The front panel of a white bench instrument, wiped with 70% ethanol. In mm: x from the centreline, y back from the front face, z from the bench.

It continues the steel cover's outline: 160 wide, top at z 182, corners R6. The cover starts at y 10.3 and is 157.6 wide inside, ceiling z 180.8. Behind the panel, at y 12, come the chassis, M3 at (±50, 28/54), and a bracket, M3 at (±67, 170). A circuit board stands on 7 mm spacers, M3 at (0/±46, 113) and (±64, 157.5).

The display's frame, 108 x 27, is centred at z 157.5 with its front at y 6.9; 94 x 16 must be visible. A window 100.4 x 22.4 x 1.5 goes before it. Over that lies a 0.25 mm keypad foil, 144.4 x 75.4, centred at z 137.5, its back at y 3.5. Its six keys are embossed, 15 mm square, hollow behind and 0.5 further forward. Six 3 mm key stems reach them at z 126, pitch 18.3, and travel 0.3, pressed with 3.5 N. 250 a year.

Both faces carry pockets at several depths. A mould for a panel this size is hard to repay at 250 a year, so I mill it from ABS plate in two set-ups, back first, and paint it to match the cover. ABS also lets brass inserts be melted in.

The visible plate is 10 mm thick. Behind it a 2 mm step, 156.8 wide, enters the cover with 0.4 mm play per side and hides the seam.

The front recess is 145 x 76 and 3.5 deep, so the foil's edges lie protected. A 101 x 23 rebate, 1.5 deeper, takes the window. From behind, a 112 x 31 pocket, 6 deep, lets the display come forward. That leaves a ledge only 1 mm thick under the window: enough to glue to, but the panel's weakest place.

The key holes are 9 mm and clear each stem by 3 mm all round. The foil bends in its embossed keys, where it is free for about 6 mm round the stem: they stand 0.5 mm off the recess's floor, more than the travel of 0.3. Insert holes are 5.5 deep and leave 3 mm of plastic behind the recess.

CAD program (build123d, mm):

```python
"""Bezel. Back on z = 0; y is the height above the bench."""

from build123d import *

def grid(xs, ys):
    return [(x, y) for y in ys for x in xs]


def both(half, middle=0):
    return (middle - half, middle + half)


INSERT_HOLE = 4
WIDTH = 160
TOP = 182
CORNER = 6
SEAM = 10
BEZEL_T, BEZEL_Z, BEZEL_EDGE = 12, 4, 2
SPIGOT_IN, INSERT_DEPTH = 1.6, 5.5
FIELD, FIELD_R, FIELD_Z, FIELD_DEPTH = (145, 76), 3, 137.5, 3.5
VIEW_Z = 157.5
WINDOW = (101, 23)
WINDOW_R = 3.5
WINDOW_T = 1.5
OPENING, LCD_POCKET, LCD_POCKET_DEPTH, POCKET_R = (96, 18), (112, 31), 6, 3.5
KEY_Z = 126
KEY_PITCH = 18.3
KEY_XS = [(k - 2.5) * KEY_PITCH for k in range(6)]
KEY_HOLE = 9
PANEL_SCREWS = grid((-46, 0, 46), [113]) + grid(both(64), [VIEW_Z])
BRACKET_SCREWS = grid(both(67), [170])
BEZEL_SCREWS = grid(both(50), (28, 54))
INSERTS = BEZEL_SCREWS + PANEL_SCREWS + BRACKET_SCREWS

middle, size = (0, (BEZEL_Z + TOP) / 2), (WIDTH, TOP - BEZEL_Z)
with BuildPart() as bezel:
    with BuildSketch(Plane.XY.offset(BEZEL_T)), Locations(middle):
        RectangleRounded(*size, CORNER)
    extrude(amount=-SEAM)
    fillet(bezel.edges().group_by(Axis.Z)[-1], BEZEL_EDGE)
    with BuildSketch(), Locations(middle):
        RectangleRounded(size[0] - 2 * SPIGOT_IN, size[1] - 2 * SPIGOT_IN, CORNER - SPIGOT_IN)
    extrude(amount=BEZEL_T - SEAM)
    for y, pocket, r, depth in ((FIELD_Z, FIELD, FIELD_R, FIELD_DEPTH), (VIEW_Z, WINDOW, WINDOW_R, FIELD_DEPTH + WINDOW_T), (VIEW_Z, OPENING, FIELD_R, BEZEL_T)):
        with Locations((0, y, BEZEL_T)) as place, BuildSketch(*place.locations):
            RectangleRounded(*pocket, r)
        extrude(amount=-depth, mode=Mode.SUBTRACT)
    with BuildSketch(), Locations((0, VIEW_Z)):
        RectangleRounded(*LCD_POCKET, POCKET_R)
    extrude(amount=LCD_POCKET_DEPTH, mode=Mode.SUBTRACT)
    with Locations(grid(KEY_XS, [KEY_Z])):
        Hole(KEY_HOLE / 2)
    with Locations(INSERTS):
        Hole(INSERT_HOLE / 2, INSERT_DEPTH)

result = bezel.part
```
